- In a leg of adjustable length, this part joins two round rods and a lead screw to the link above.
- Datum: the link's lower end, midway between the rods and in their plane; x towards the outside of the leg, y to the rear, z up.
- Rods: 16 mm, at y = ±32, entering from below; each is cross-drilled 5.2 mm at z = 35.
- Lead screw: 14 mm plain end at y = 0, with 4.2 mm cross holes at z = 11 and 35.
- Link: flat face at x = −12, 12 mm thick and 88 mm wide.
- Joint torque about x: up to 420 N m. Sideways moment about y: 335 N m, with the patient on one foot.
- Dry, indoors.
- 160 a year.

I saw the block from 6061 flat bar, 100 × 30 mm, and mill it to 90 × 28 × 55 mm, with a 4 mm radius on the four upright edges. The rest of the work is drilling, reaming and tapping.

Screws alone would slip under the joint's torque, so two 8 mm dowels carry it, 32 mm apart. Each takes 420 / 0.032 = 13 kN. Over 10 mm in the block that presses with 164 MPa, which 6061 bears. Their holes are reamed together with the link's.

The rods' holes go through the full 55 mm, which gives the rods a long grip against the sideways moment. They have 4 mm of wall towards the link, which backs it, and 8 mm on the free side.

Two of the four M5 screws pass through the rods, and two M4 screws through the lead screw's end. The same screws therefore clamp the link and lock what is inserted. Small lead-ins help the rods to start.

The model, in CadQuery:

```python
"""Rod block. The origin is on the axis of the joint above, in the plane of the rods: the brief's z = 0 is z = -215 here."""

import cadquery as cq


def grid(us, vs):
    return [(u, v) for u in us for v in vs]


LAP_Z = (-215, -160)
ROD_D = 16
ROD_Y = 32
LAP_DOWEL = (8, 20)
LAP_DOWELS = grid((-16, 16), (-193,))
ROD_PIN_Z, BLOCK_OUT = -180, 16  # the rods are cross-drilled deep in their block, where they bend least
LAP_SCREWS, SPINDLE_SCREWS = grid((-ROD_Y, ROD_Y), (ROD_PIN_Z,)) + grid((-16, 16), (-205,)), [(0, -204), (0, -180)]

CLEAR = {3: 3.4, 4: 4.5, 5: 5.5, 6: 6.6, 8: 9, 10: 11, 12: 13.5}


def at_x(x):
    """The plane x, with u = y and v = z."""
    return cq.Workplane("YZ", origin=(x, 0, 0))


def make_rod_block():
    under = cq.Workplane(cq.Plane((0, 0, LAP_Z[0]), (-1, 0, 0), (0, 0, -1)))
    return (
        cq.Workplane("XY", origin=(-12, -45, LAP_Z[0]))
        .box(BLOCK_OUT + 12, 90, LAP_Z[1] - LAP_Z[0], centered=False)
        .edges("|Z")
        .fillet(4)
        # A chamfer of 0.5 at the mouth of each hole.
        .copyWorkplane(under)
        .pushPoints([(0, -ROD_Y), (0, ROD_Y)])
        .cskHole(ROD_D, ROD_D + 1, 90)
        .copyWorkplane(under)
        .pushPoints([(0, 0)])
        .cskHole(14, 15, 90)
        .copyWorkplane(at_x(-12))
        .pushPoints(LAP_SCREWS)
        .circle(CLEAR[5] / 2)
        .cutBlind(12)
        .copyWorkplane(at_x(-12))
        .pushPoints(SPINDLE_SCREWS)
        .circle(CLEAR[4] / 2)
        .cutBlind(12)
        .copyWorkplane(at_x(-12))
        .pushPoints(LAP_DOWELS)
        .circle(LAP_DOWEL[0] / 2)
        .cutBlind(LAP_DOWEL[1] / 2 + 1)
        .copyWorkplane(at_x(BLOCK_OUT))
        .pushPoints(LAP_SCREWS)
        .circle(5 / 2)
        .cutBlind(-BLOCK_OUT)
        .copyWorkplane(at_x(BLOCK_OUT))
        .pushPoints(SPINDLE_SCREWS)
        .circle(4 / 2)
        .cutBlind(-BLOCK_OUT)
    )


result = make_rod_block()
```
